A movable welding station of about 1,000 kg stands on a welded frame. This part is the frame's long member, one along each side.

Datum: the middle of its top face, under the deck.

- The deck lies on the top face.
- Five cross members, 60 wide and 100 high, meet its inner face with their tops flush, at −890, −600, 130, 700 and 890 mm along it.
- Two fork channels, 186 mm wide, hang under it at ±470 mm. Their upper edges are 140 mm below the datum.
- A skirt runs 85 mm outside the inner face; nothing may touch it.
- The skirt's end walls stand at ±1,060 mm.
- Load: 4.9 kN at mid-length, with the outermost cross members as supports.
- Indoor shop floor; all joints are permanent.
- 120 a year.

The fork channels set the height at 140 mm and the skirt allows 85 mm of width, so a standard 80 × 140 box section fits with 5 mm to spare. Mild steel S235 welds to everything around it.

The bending moment is 4.9 kN × 1.78 m / 4 = 2.2 kN m. A 5 mm wall with rounded corners gives a section modulus of about 74 cm³, so the stress is 30 MPa and the sag about 0.5 mm. A closed section also resists the twist from cross members that join on one side only.

The length is 1,900 mm. That runs 30 mm past the outer cross members, which leaves room for their welds, and stays well inside the skirt's end walls. Two saw cuts make the part. It has no holes, because every neighbour is welded on.

The part in FreeCAD (millimetres):

```python
"""Rail. The origin is the middle of the section at mid-length, 70 mm below the brief's datum; x runs along the rail, z up."""

import FreeCAD as App
import Part
from FreeCAD import Vector

RAIL = (80, 140, 5)
RAIL_LENGTH = 1900


def rounded(width, height, radius, length):
    """A bar along x, centred on the origin, with its long edges rounded."""
    bar = Part.makeBox(length, width, height, Vector(-length / 2, -width / 2, -height / 2))
    long_edges = [e for e in bar.Edges if abs(e.BoundBox.XLength - length) < 0.01]
    return bar.makeFillet(radius, long_edges)


def tube(width, height, wall, length):
    outside = rounded(width, height, 2 * wall, length)
    inside = rounded(width - 2 * wall, height - 2 * wall, wall, length)
    return outside.cut(inside)


def make_rail():
    return tube(*RAIL, RAIL_LENGTH)


result = make_rail()
Part.show(result)
```
